Inside a switch handle's hub, a crank must take the hand's push, stretch a spring past dead centre and then run ahead of the hand. It sits on a 12 mm square spindle, one side of the square turned 53 degrees from the crank's arm, and carries a pin with a 6 mm shank at 35 mm radius, where the spring pulls up to 376 N. The spring's loop lies 9.5 mm off the crank's face; 18 mm off that face a 2 mm stay, which turns on a bearing of its own, holds the pin's far end. Two round noses of 4.1 mm radius, 39 mm from the axis and 91 degrees apart, push the crank either way with up to 185 N and must leave it 42 degrees free. Its swing is 110 degrees, ended by a fixed 12 mm stop pin at 21 mm radius, opposite the arm at mid-swing. Yearly need: 2,000.

The noses and the stop pin work in the plate's own plane, and the stay steadies the pin against the spring's offset pull, so a flat plate is enough: 3 mm S235, laser cut and zinc plated.

The arm's width sets the free play. With noses 91 degrees apart, 24 mm of width leaves the 42 degrees asked for. The arm ends at 41.5 mm radius, which keeps about 3.4 mm of metal beyond the pin's 6.1 mm hole. Across that hole the section is 17.9 x 3 mm. The spring pulls 11 mm from the plate's middle and the stay holds the pin 20.5 mm from it, so the plate's share is 376 x 9.5 / 20.5 = 174 N, which makes only 3 MPa in compression. Without the stay the plate would take all 376 N, 7 MPa, and bend as well: 376 N x 11 mm on a section modulus of 26.9 mm³ adds 154 MPa. That is still under the 235 MPa yield, but the pin would lean.

Behind the arm the plate spreads into a fan of 26 mm radius, past the stop pin's centre at 21 mm. The fan ends 108 degrees from the arm on each side, and these two edges meet the stop pin at the ends of the 110 degree swing. The stops are thus cut in the same pass as the square hole and stay true to it.

CAD program (FreeCAD, mm):

```python
"""Crank. The arm, along x, carries the spring; the ends of the fan meet the stop pin."""

from math import asin, degrees

import FreeCAD as App
import Part
from FreeCAD import Vector

PLATE_T = 3
BAIL_SWING = 42
EAR_PLAY = 68
CRANK_SWING = BAIL_SWING + EAR_PLAY
HANDLE_SWING, HANDLE_OFF = 100, 122
MID_SWING = HANDLE_OFF + 180 - HANDLE_SWING / 2
CRANK_OFF = MID_SWING + CRANK_SWING / 2
CRANK_R = 35
CRANK_W = 24
STOP_R = 21
STOP_D = 12
CRANK_PIN_ENDS = (6, 5)
SQUARE = 12

O = Vector(0, 0, 0)
Z = Vector(0, 0, 1)


def square(play=0.0):
    """The section of the spindle's ends."""
    side = SQUARE + 2 * play
    block = Part.makeBox(side, side, PLATE_T, Vector(-side / 2, -side / 2, 0))
    corners = [e for e in block.Edges if e.BoundBox.ZLength > PLATE_T / 2]
    return block.makeFillet(1.5, corners)


def sector(r, start, end):
    return Part.makeCylinder(r, PLATE_T, O, Z, end - start).rotated(O, Z, start)


fan = 180 - CRANK_SWING / 2 - degrees(asin(STOP_D / 2 / STOP_R))

arm = Part.makeBox(2 * CRANK_R, CRANK_W, PLATE_T, Vector(0, -CRANK_W / 2, 0))
arm = arm.common(sector(CRANK_R + 6.5, -90, 90))
hub = Part.makeCylinder(14, PLATE_T)
crank = arm.multiFuse([hub, sector(STOP_R + 5, -fan, fan)]).removeSplitter()

crank = crank.cut(square(0.05).rotated(O, Z, -CRANK_OFF))
crank = crank.cut(Part.makeCylinder((CRANK_PIN_ENDS[0] + 0.1) / 2, PLATE_T, Vector(CRANK_R, 0, 0)))

result = crank
Part.show(result)
```
